Two upper lugs of a camera car's rear bumper are held by M4 screws that pass down through an electronics plate into a block below. Between the top of the plate and the underside of each lug is a gap of 16 mm, which this piece fills so that the screw can be tightened without bending the lug. The lug is printed plastic and dents under small contact areas; allow for 1,000 N of clamping force. Spray reaches the place. For 100 cars we need 200 pieces a year.

The gap fixes the length at 16 mm and the screw fixes the bore at 4.5 mm, which leaves the outside diameter to choose. At 10 mm the end face is π / 4 x (10² - 4.5²) = 63 mm², so 1,000 N presses on the plastic lug with 16 MPa.

A plastic sleeve would add its own creep to the lug's and let the screw go slack. Aluminium 6061-T6 does not, weighs under 3 g and, once anodised, stands the spray. It is a plain tube, turned, drilled and parted off from bar. Both ends are square and alike, so it cannot be fitted the wrong way up.

The model, in CadQuery:

```python
"""Bumper spacer."""

import cadquery as cq

CLEAR = {3: 3.4, 4: 4.5, 5: 5.5, 6: 6.6}
THIN = 4
SHELF_Z = 126
BUMPER_HIGH = (35, 56, 146)
BUMPER_SPACER = BUMPER_HIGH[2] - SHELF_Z - THIN

result = cq.Workplane("XY").circle(5).circle(CLEAR[4] / 2).extrude(BUMPER_SPACER)
```
